- Keeps metal dust and dirty oil out of the rod guide of a gas spring in a stamping die.
- The polished rod is 10.96 mm across and slides 38 mm, up to 80 times a minute.
- Heights are from the lower face of the groove that holds the wiper. The groove is 14 mm across and 1.2 mm wide. Above it the mouth is 13 mm across and ends at 1.8 mm. Below it the hole is 11.3 mm.
- With the rod fully in, its end is at 3.3 mm and its chamfer starts at 2.3 mm. The die plate lies on that end.
- It is pushed in from above by hand, without tools that could scratch the rod's path.
- No gas pressure; 0 to 80 °C.
- 20,000 a year, with some money for tooling.

The wiper has to fold through a 13 mm mouth and then hold itself in a 14 mm groove, so it is a flexible ring of TPU, which also stands up to oil and rubbing.

The foot is 14.2 mm across and 1.1 mm high: 0.1 mm tight on each side of the groove, with 0.1 mm of free height. Above it the ring narrows to 12.6 mm and clears the mouth.

The lip is moulded at 10.7 mm and stretches over the rod, so it grips by 0.13 mm a side. It lies at the very top, where dirt is stopped before it enters. The ring's top is at 2.1 mm, 0.2 mm below the chamfer of a fully entered rod and 1.2 mm below the plate.

Below the lip the bore widens steadily to 11.5 mm. This keeps the rubbing near the lip and lets the core pull out downward, so the mould has no undercut.

CAD program (CadQuery, mm):

```python
"""Wiper."""

import cadquery as cq

BODY_L = 67.5
MOUTH_L = 0.6
WIPER_GROOVE_D, WIPER_GROOVE_W = 14, 1.2
WIPER_Z = BODY_L - MOUTH_L - WIPER_GROOVE_W
WIPER_D, WIPER_PROUD, WIPER_ROUND = 12.6, 0.3, 0.6
WIPER_LIP_D, WIPER_LIP_L, WIPER_BORE_D = 10.7, 0.6, 11.5  # before it is stretched over the rod
WIPER_FOOT_D, WIPER_FOOT_L = WIPER_GROOVE_D + 0.2, WIPER_GROOVE_W - 0.1  # tight in its groove
WIPER_L = BODY_L + WIPER_PROUD - WIPER_Z


wiper = (
    cq.Workplane("XZ")
    .moveTo(WIPER_BORE_D / 2, 0)
    .lineTo(WIPER_FOOT_D / 2, 0)
    .lineTo(WIPER_FOOT_D / 2, WIPER_FOOT_L)
    .lineTo(WIPER_D / 2, WIPER_FOOT_L)
    .lineTo(WIPER_D / 2, WIPER_L - WIPER_ROUND)
    .tangentArcPoint((-WIPER_ROUND, WIPER_ROUND), relative=True)
    .lineTo(WIPER_LIP_D / 2, WIPER_L)
    .lineTo(WIPER_LIP_D / 2, WIPER_L - WIPER_LIP_L)
    .close()
    .revolve(360, (0, 0, 0), (0, 1, 0))
)

result = wiper
```
